A robot shows its state by a light strip in the left half of its black front cover. This part closes the window, spreads the light and carries the LED board. Datum: the robot's vertical axis and the floor; x to the left.

- Window corners, seen from the front (x, height): (110, 216), (345, 216), (355, 241), (126, 241), with rounded corners.
- The cover is 3 thick. At mid-height it is an arc of R486 about a point 44 ahead of the axis. It leans in toward the top: at height 216 the arc is R493 about a point 37 ahead, at 241 it is R479 about a point 50 ahead.
- The flat LED board is 236 × 18, with LEDs 16.5 apart and two 3.2 holes 220 apart. It faces 30 degrees left of straight ahead, 494 from the axis, with its middle 19 toward the centreline and at height 228.5.
- The plug on the board's back is pushed on by hand near the middle.
- Outside flush with the cover, no fixings in sight, no single bright dots, proof against knocks.
- 400 a year.

The window is curved, the board is flat, and the part has to bridge about 15 to 30 mm between them. Moulding does this in one piece. I choose opal polycarbonate: it scatters the light through its whole thickness and survives knocks.

The front wall is 2.5 thick and follows the cover's outer face. A flange, 1.9 thick, overlaps the cover by 3.5 from behind, but only by about 1.8 at the outer end, where the window is cut straight back and the lens points 30 degrees left. It is bonded there, so nothing shows outside; a push from the front pulls on this bond. The lens is a little smaller than the window all round, for tolerance and 0.7 degrees of draft.

Two tapered bosses, 220 apart, reach back to the board, each with a hole for a thread-forming screw. Two thin props stand near the middle, where the gap is deepest, and stop the board from bending when its plug is pushed on. They are 16.5 to each side of the middle, so the LEDs must start half a pitch from the middle to clear them. All of them widen toward the lens, so the part leaves a plain two-plate mould.

The model, in CadQuery:

```python
"""Left diffuser, drawn from its LED board: the origin is the middle of the board's front face, z points out through the lens, y is up, and x runs along the board to the robot's left."""

import math
import cadquery as cq

HALF_W, END_R, CORNER_R = 412, 532, 20
CREASE_Z, SIDE_LEAN, END_LEAN, END_SHIFT, TOP_CORNER_R = 150, 1.5, 3, 56, 90
CAP_Z = 251
WALL = 3
THIN = 2
SEAM = 0.5
SLOT_W = 590
LIGHT_WINDOW = [(110, 216), (345, 216), (355, 241), (126, 241)]
LENS_RADII = [3.5, 21, 4, 11]
LIGHT_TURN, LIGHT_Z = 30, 228.5
LIGHT_MID = -19
LIGHT_BOARD_OUT = 494
LIGHT_HOLES = 220
LENS_WALL = 2.5
LENS_FLANGE = 4
LENS_DRAFT = 0.7
LED_PITCH = 16.5
SIDES = (1, -1)


def polar(radius, turn):
    return radius * math.cos(math.radians(turn)), radius * math.sin(math.radians(turn))


def two(apart):
    return [(s * apart / 2, 0) for s in SIDES]


def rounded(corners, radii):
    face = cq.Face.makeFromWires(cq.Wire.makePolygon([cq.Vector(*c) for c in corners], close=True))
    for corner, radius in zip(corners, radii):
        nearest = min(face.Vertices(), key=lambda v: (v.Center() - cq.Vector(*corner)).Length)
        face = face.fillet2D(radius, [nearest])
    return face.outerWire()


def plan_sizes(z, inset=0):
    """Half width, centre and radius of the ends, and corner radius of the skin at a height."""
    rise = max(z - CREASE_Z, 0) / (CAP_Z - CREASE_Z)
    centre = END_SHIFT * rise
    return HALF_W - SIDE_LEAN * rise - inset, centre, END_R - END_LEAN * rise - centre - inset, CORNER_R + (TOP_CORNER_R - CORNER_R) * rise - inset


def plan(z, inset=0):
    half, centre, radius, corner = plan_sizes(z, inset)
    angle = math.asin((half - corner) / (radius - corner))
    side = centre + (radius - corner) * math.cos(angle)
    x, y = radius * math.sin(angle), centre + radius * math.cos(angle)
    middle = (math.pi / 2 - angle) / 2
    mid_x, mid_y = half - corner + corner * math.cos(middle), side + corner * math.sin(middle)
    outline = cq.Workplane("XY", origin=(0, 0, z)).moveTo(half, -side)
    for s in SIDES:
        outline = (
            outline.lineTo(s * half, s * side)
            .threePointArc((s * mid_x, s * mid_y), (s * x, s * y))
            .threePointArc((0, s * (centre + radius)), (-s * x, s * y))
            .threePointArc((-s * mid_x, s * mid_y), (-s * half, s * side))
        )
    return outline.close().val()


def end_y(x, z, inset=0):
    _, centre, radius, _ = plan_sizes(z, inset)
    return centre + math.sqrt(radius**2 - x**2)


def light_frame():
    """z points out through the middle of a light strip, y up, with z = 0 on the front face of its board."""
    along, out = polar(1, LIGHT_TURN), polar(1, LIGHT_TURN - 90)
    origin = (LIGHT_BOARD_OUT * out[0], LIGHT_BOARD_OUT * out[1], LIGHT_Z)
    return cq.Location(cq.Plane(origin, (*along, 0), (*out, 0))) * cq.Location((LIGHT_MID, 0, 0))


def hull(inset=0):
    """The sloping upper part of the body, seen from the light's board."""
    solid = cq.Solid.makeLoft([plan(z, inset) for z in (CREASE_Z, CAP_Z)], True)
    return solid.moved(light_frame().inverse)


def lens_outline(grow=0):
    back = light_frame().inverse
    corners = [
        (back * cq.Location((x, -end_y(x, z, WALL * (x < SLOT_W / 2)), z))).toTuple()[0][:2]
        for x, z in LIGHT_WINDOW
    ]
    return rounded(corners, LENS_RADII).offset2D(grow - SEAM)[0]


def lens_layer(grow, outer, inner=None, taper=LENS_DRAFT):
    """What lies behind the lens' outline, between two depths under the skin."""
    layer = (
        cq.Workplane(obj=lens_outline(grow))
        .toPending()
        .extrude(40, taper=taper)
        .intersect(hull(outer))
    )
    if inner:
        layer = layer.cut(hull(inner))
    return layer


def cones(apart, bottom, top):
    return (
        cq.Workplane("XY")
        .pushPoints(two(apart))
        .eachpoint(lambda loc: cq.Solid.makeCone(bottom, top, 30).moved(loc), combine=True)
    )


def lens_bosses():
    return (
        cones(LIGHT_HOLES, 2.8, 3.4)
        .cut(cones(LIGHT_HOLES, 1.25, 0.85))
        .union(cones(2 * LED_PITCH, 1.1, 1.55))  # props behind the board's plug
        .intersect(hull(WALL / 2))
    )


def make_left_diffuser():
    return (
        lens_layer(0.15, 0, WALL + 1)
        .union(lens_layer(LENS_FLANGE, WALL + 0.1, WALL + THIN, 0))
        .cut(lens_layer(-LENS_WALL, LENS_WALL))
        .union(lens_bosses())
    )


result = make_left_diffuser()
```
